- Fast wheel in a servo gear train. It takes the motor's drive and passes it to a steel pinion on its own axis.
- Driven by: 11 teeth, module 0.3, 20 degrees, shift +0.4, at 9.0 mm centres; the reduction is 49:11.
- Carries: a pinion whose toothed end is 3.54 mm over the tips and 1.0 mm long, entering from above.
- Datum is the wheel's lower face. A bush lies 0.1 mm below it, another wheel 1.4 mm above.
- It drops into a round well of 15.36 mm.
- Tooth force 6 N at stall; 3,100 rpm, with frequent reversals; greased. Make 30,000 a year.

With 6 N on the teeth, weight matters more than strength: the wheel is started and stopped at every correction. Aluminium 7075-T6 weighs a third of brass. Over a 1 mm face the nominal tooth load is 6 / (1.0 x 0.3) = 20 MPa, far below what the alloy bears even with the notch at the root.

The shape is a plain disc, 1 mm thick, which fills the pinion's seat and leaves 0.4 mm below the next wheel. It has 49 teeth with a shift of -0.4, so the centres stay at 9.0 mm. The tips are 15.06 mm across and pass the well.

The bore is reamed to 3.5 mm. The pinion's tooth tips are 0.04 mm larger and bite into the aluminium like a knurl, so no key is needed. A 0.15 mm countersink on top guides them in. The disc is turned, reamed, then hobbed on its bore to run true.

The part in CadQuery (millimetres):

```python
"""First wheel."""

from math import acos, cos, pi, radians, sin, tan
import cadquery as cq


class Gear:
    def __init__(self, module, teeth, shift, backlash=0.02, pressure_angle=20):
        self.module = module
        self.teeth = teeth
        self.shift = shift
        self.backlash = backlash
        self.pressure_angle = pressure_angle

    @property
    def pitch_r(self):
        return self.module * self.teeth / 2

    @property
    def tip_r(self):
        return self.pitch_r + self.module * (1 + self.shift)

    @property
    def root_r(self):
        return self.tip_r - 2.25 * self.module


WHEEL_1 = Gear(0.3, 49, -0.4, 0.04)
FACE_1 = 1
BORE_1 = 3.5
BORE_LEAD_IN = 0.15


def tooth_gaps(gear, face):
    """The gaps between involute teeth; a tooth points along +x."""
    angle = radians(gear.pressure_angle)
    base_r, outer_r = gear.pitch_r * cos(angle), gear.tip_r + 0.1 * gear.module
    thickness = gear.module * (pi / 2 + 2 * gear.shift * tan(angle)) - gear.backlash

    def flank_point(r):
        roll = acos(min(base_r / r, 1))
        half_gap = pi / gear.teeth - thickness / (2 * gear.pitch_r) - (tan(angle) - angle) + (tan(roll) - roll)
        return r * cos(half_gap), r * sin(half_gap)

    start_r = gear.root_r + 0.25 * gear.module
    flank = [flank_point(start_r + (outer_r - start_r) * k / 5) for k in range(6)]
    other = [(x, -y) for x, y in flank]
    gap = (
        cq.Workplane("XY")
        .spline(flank)
        .lineTo(outer_r + gear.module, 0)
        .lineTo(*other[-1])
        .spline(other[::-1])
        .threePointArc((gear.root_r, 0), flank[0])
        .close()
        .extrude(face)
        .val()
    )
    return (
        cq.Workplane("XY")
        .polarArray(0, 180 / gear.teeth, 360, gear.teeth)
        .eachpoint(lambda loc: gap.moved(loc))
    )


wheel = WHEEL_1
face = FACE_1
bore = BORE_1

body = (
    cq.Workplane("XY")
    .circle(wheel.tip_r)
    .extrude(face)
    .faces(">Z")
    .workplane()
    .cskHole(bore, bore + 2 * BORE_LEAD_IN, 90)
    .cut(tooth_gaps(wheel, face))
)

result = body
```
